Wet mops reach under a classroom cabinet, and the downward-facing edge of its front plinth board, 18 mm wide and 881 mm long, has to be sealed against them. Two glides, each 52 x 16 mm, press against this cover with their centres 380 mm either side of its middle; each is held by two 1.6 mm nails, 16 mm either side of the glide's centre, which pass through into the board. Vertical strips close off both ends of the edge. The loaded cabinet weighs about 1,800 N on six glides, and 500 covers are needed a year.

The cover has to keep water out and pass the cabinet's weight to the glides. ABS does not swell when wet, and a solid strip glued over the whole edge leaves no raw board facing the floor.

It is 881 x 18 x 2 mm, sawn from a rounded profile. R1.5 arrises leave a flat 15 mm wide under each glide. With the weight shared evenly, a glide carries 300 N, and 300 / (52 x 15) = 0.38 MPa, which is slight for ABS.

Four 1.7 mm holes, at 364 and 396 mm either side of the middle, let the nails through without splitting the strip. Its square ends butt against the vertical strips.

The part in OpenSCAD (millimetres):

```openscad
// Front floor edging, drawn upside down: the glue face lies at z = 0 and the side that faces the floor is on top.

$fn = 96;

WIDTH = 891;
BOARD = 18;
EDGING = 2;                   // ABS strip on every edge that shows or meets the floor
EDGE_R = 1.5;                 // and its arrises
OVERHANG = 3;                 // of the horizontal panels, all round
GLIDE_X = 380;
NAIL_D = 1.6;
NAIL_X = [-16, 16];
SLIP = 0.1;                   // play of a nail in its hole, on the diameter
PLINTH_W = WIDTH - 2 * OVERHANG;
PLINTH_FRONT_L = PLINTH_W - 2 * EDGING;
RAIL_NAILS = [for (end = [-1, 1], x = NAIL_X) end * GLIDE_X + x];

length = PLINTH_FRONT_L;
nail_holes = RAIL_NAILS;

eps = 0.01;

function arc(centre, r, from, to) =
    [for (a = [from : 360 / $fn : to]) centre + r * [cos(a), sin(a)]];

// Cross-section of the strip, with its two upper arrises rounded
module profile() {
    y = BOARD / 2 - EDGE_R;
    z = EDGING - EDGE_R;
    polygon(concat(
        [[-BOARD / 2, 0], [BOARD / 2, 0]],
        arc([y, z], EDGE_R, 0, 90),
        arc([-y, z], EDGE_R, 90, 180)
    ));
}

difference() {
    rotate([90, 0, 90])
        linear_extrude(height = length, center = true)
            profile();

    for (x = nail_holes)
        translate([x, 0, -eps])
            cylinder(d = NAIL_D + SLIP, h = EDGING + 2 * eps);
}
```
